A servo motor sticks out through the side of a sheet hood, sloping down. It needs a housing on its top, back and underside; a separate sheet, welded in later, will shut the front and outer end.

Datum: hood's side face, at tilt-axis height, level with the machine's front face.
- Motor: 60 square, axis 76 back. It leaves the hood 24 below the datum, falls at 15° and ends 90 out. Plugs beneath it reach 82 below.
- Hood slot: from 88 below to 12 above, back to 108.5.
- M3 nuts in the hood: 33 and 103 back, at 96 below and 20 above.
- The front sheet stands at 26 back.
- More than 35 out, nothing may rise above 19. Outward limit 155.
- Chips and drips; must be bonded to the hood through its screws.
- 100 a year.

Top, back and bottom fold from one blank of 1.52 mm DC01, which leaves the front and end open for the second sheet. It is powder coated after welding, with bare spots under the screws for bonding.

The box is 103 high, from 89.5 below the datum to 13.5 above. That stays under the 19 mm limit and leaves room for the plugs below. It runs from 26 to 110 back, so the back sheet clears the motor by 2.5. It reaches 123 out, which leaves over 30 beyond the motor's end.

Lips of 11 mm stand up and down at the mouth and carry four 3.4 holes for the hood's M3 nuts. The back needs no lip, because its edge meets the hood directly. Folding alone would leave a notch 3 mm square at both rear corners of the mouth, between lip and back, and the upper one would let drips in. Both are filled with weld, right up against the lip's end, and dressed flush with bend and mouth before coating. The lips are bent first, while the blank is flat, then top and bottom. The outer front corners have a radius of 3.04, equal to the outside of a bend in the same sheet, so the welded front fits flush.

CAD program (CadQuery, mm):

```python
"""Left motor cover, drawn upside down.

The origin is on the hood's side face, level with the machine's front face and 13.5 above the brief's datum, at the cover's top. X runs outward, Y back and Z down.
"""

import cadquery as cq

CLEARANCE = {3: 3.4, 4: 4.5, 5: 5.5, 6: 6.6, 8: 9.0}
SHEET_T = 1.52
BEND_R = 1.52
HOOD_W = 180
COVER_END, COVER_H, COVER_BACK, COVER_LIP = 213, 103, 110, 11
COVER_FRONT = 26
COVER_SCREW_OUT, COVER_SCREW_IN = 6.5, 7  # from the cover's top or bottom, and from its front or back

HOOD_BEND = BEND_R + SHEET_T
COVER_L = COVER_END - HOOD_W / 2
LIP_L = COVER_BACK - HOOD_BEND - COVER_FRONT

cover_bolts = [
    (y, z)
    for y in (COVER_FRONT + COVER_SCREW_IN, COVER_BACK - COVER_SCREW_IN)
    for z in (-COVER_SCREW_OUT, COVER_H + COVER_SCREW_OUT)
]

inside = (
    cq.Workplane("XY", origin=(0, COVER_FRONT, SHEET_T))
    .box(COVER_L, COVER_BACK - SHEET_T - COVER_FRONT, COVER_H - 2 * SHEET_T, centered=False)
    .edges("|X and >Y")
    .fillet(BEND_R)
)
cover = (
    cq.Workplane("XY", origin=(0, COVER_FRONT, 0))
    .box(COVER_L, COVER_BACK - COVER_FRONT, COVER_H, centered=False)
    .edges("|X and >Y")
    .fillet(HOOD_BEND)
    .cut(inside)
    .edges("|Z and >X and <Y")
    .fillet(HOOD_BEND)
)

# Top and bottom stop short for the lips' bends. The back runs on to the hood, and so do its two bends, whose ends are weld, dressed flush.
cover = cover.cut(
    cq.Workplane("XY", origin=(0, COVER_FRONT, 0)).box(HOOD_BEND, LIP_L, COVER_H, centered=False)
)

lip = (
    cq.Workplane("XZ", origin=(0, COVER_FRONT, 0))
    .moveTo(0, -COVER_LIP)
    .lineTo(0, -BEND_R)
    .tangentArcPoint((HOOD_BEND, SHEET_T), relative=False)
    .lineTo(COVER_LIP, SHEET_T)
    .lineTo(COVER_LIP, 0)
    .lineTo(HOOD_BEND, 0)
    .tangentArcPoint((SHEET_T, -BEND_R), relative=False)
    .lineTo(SHEET_T, -COVER_LIP)
    .close()
    .extrude(-LIP_L)
)
cover = cover.union(lip).union(lip.mirror("XY", (0, 0, COVER_H / 2)))

bolt_holes = cq.Workplane("YZ").pushPoints(cover_bolts).circle(CLEARANCE[3] / 2).extrude(SHEET_T)

result = cover.cut(bolt_holes)
```
